A spinning lidar scanner on a sewer crawler has to see out all round while staying dry. Design the clear cover for it. Heights are in mm from the outer face of the lid that it sits on.

- Lid: a round recess 43.2 across and 1.5 deep, with a 39 opening through its middle.
- Scanner: its turning head is 35 across and reaches a height of 10.3. The beam leaves sideways, so the side wall must be clear, even and free of joints.
- Height: up to 15, as pipes are low.
- Pressure: normally none, but it must bear 1 bar from inside.
- Surroundings: sewage, 0 to 40 °C, frequent wiping.
- Number: ten a year.

The beam asks for a plain cylinder: one wall, the same thickness everywhere and with no seam. At ten a year a mould is out of the question, so I turn it from cast acrylic rod and polish it.

The outside is 43 mm and the wall 2 mm, which leaves 2 mm round the scanner's head. The closed end is also 2 mm thick, and its inner face lies at 11 mm, 0.7 mm above the scanner. The whole stands 13 mm proud.

Pressure bends the flat end most: 0.75 × 0.1 × 19.5² / 2² = 7 MPa, low for acrylic.

The wall's lower end drops 1.5 mm into the lid's recess and is bonded there, with 0.1 mm all round for the adhesive. The air in the 39 mm bore pushes with about 119 N on some 258 mm² of end face, or 0.46 MPa, so there are no screws to crack the plastic. The outer top edge is rounded to 1 mm.

The part in CadQuery (millimetres):

```python
"""Lidar window."""

import cadquery as cq

DOME_D, DOME_H, DOME_WALL, DOME_SEAT = 43, 13, 2, 1.5

r, inner = DOME_D / 2, DOME_D / 2 - DOME_WALL
window = (
    cq.Workplane("XY", origin=(0, 0, -DOME_SEAT))
    .circle(r)
    .extrude(DOME_SEAT + DOME_H)
    .faces(">Z")
    .edges()
    .fillet(1)
    .faces("<Z")
    .workplane()
    .circle(inner)
    .cutBlind(-(DOME_SEAT + DOME_H - DOME_WALL))
)

result = window
```
